The middle section of a telescopic crane boom is a welded box. Its rear end needs a plate that takes the forces of two extend cylinders. 150 a year.

Datum: y = 0 on the centre line; z = 0 under the box's floor.
- The box's walls are 8 mm thick, 378 mm over their outer faces. Walls and floor end on the plate's front face. Above z = 345 the walls run on rearwards.
- A roller, 130 mm across, turns above the plate with its axis at z = 411.
- Cylinder A, at y = -75, z = 210: 120 mm tube passing forwards, 130 × 210 mm flange on the rear face, two M16 screws 165 mm apart, upright. It pushes forwards.
- Cylinder B's rod end, at y = 75, z = 210: 30 mm neck, 80 mm shoulder in front, 60 mm washer behind. It must float 7 mm all round, as the sections settle on their rollers.
- A plastic guide shoe goes on the rear face, low down, with M12 screws.

Each cylinder is rated for a push of 165 kN.

With one cylinder pushing alone, the plate bends between the box's walls. 165 kN acting 75 mm off centre, spread by the 130 mm flange, gives about 10 kNm. Across the 124 mm hole and the two screw holes in line with it, 189 mm of height remains, and 40 mm of thickness keeps the stress near 200 MPa. S355 carries that and welds readily to the walls.

The plate is 378 mm wide, flush with the walls, and 345 mm high, which leaves 1 mm under the roller.

Cylinder A's tube has 2 mm of room all round. Its flange pushes on the plate's face, so the two M16 threads carry only the return pull.

The hole for cylinder B's neck is 44 mm, which gives the 7 mm of float. The shoulder and the washer still cover it with the neck hard to one side.

Two M12 threads at y = ±110, z = 55 hold the shoe. The plate is cut to outline, drilled, tapped, welded and painted.

The part in CadQuery (millimetres):

```python
"""Centre tail. Here z = 0 lies 140 above the underside of the box's floor."""

import cadquery as cq

SIDES = (-1, 1)  # right, left
CENTRE = (189, 8, 330, -140)
TOP_PLAY = 4
TAIL_T = 40
SHOE_BOLTS = [(s * 110, -85) for s in SIDES]
TELE_Y = 75
TELE_W = 70
TELE_HOLE = 124
TELE_NECK = (30, TAIL_T + 2)
TELE_FLOAT = TOP_PLAY + 3
TELE_EYE = TELE_NECK[0] + 2 * TELE_FLOAT
TELE_PITCH = 165
EAR_LOW = 205

result = (
    cq.Workplane("YZ")
    .moveTo(0, (CENTRE[3] + EAR_LOW) / 2)
    .rect(2 * CENTRE[0], EAR_LOW - CENTRE[3])
    .pushPoints([(-TELE_Y, TELE_W)])
    .circle(TELE_HOLE / 2)
    .pushPoints([(-TELE_Y, TELE_W + s * TELE_PITCH / 2) for s in SIDES])
    .circle(16 / 2)
    .pushPoints(SHOE_BOLTS)
    .circle(12 / 2)
    .pushPoints([(TELE_Y, TELE_W)])
    .circle(TELE_EYE / 2)
    .extrude(TAIL_T / 2, both=True)
)
```
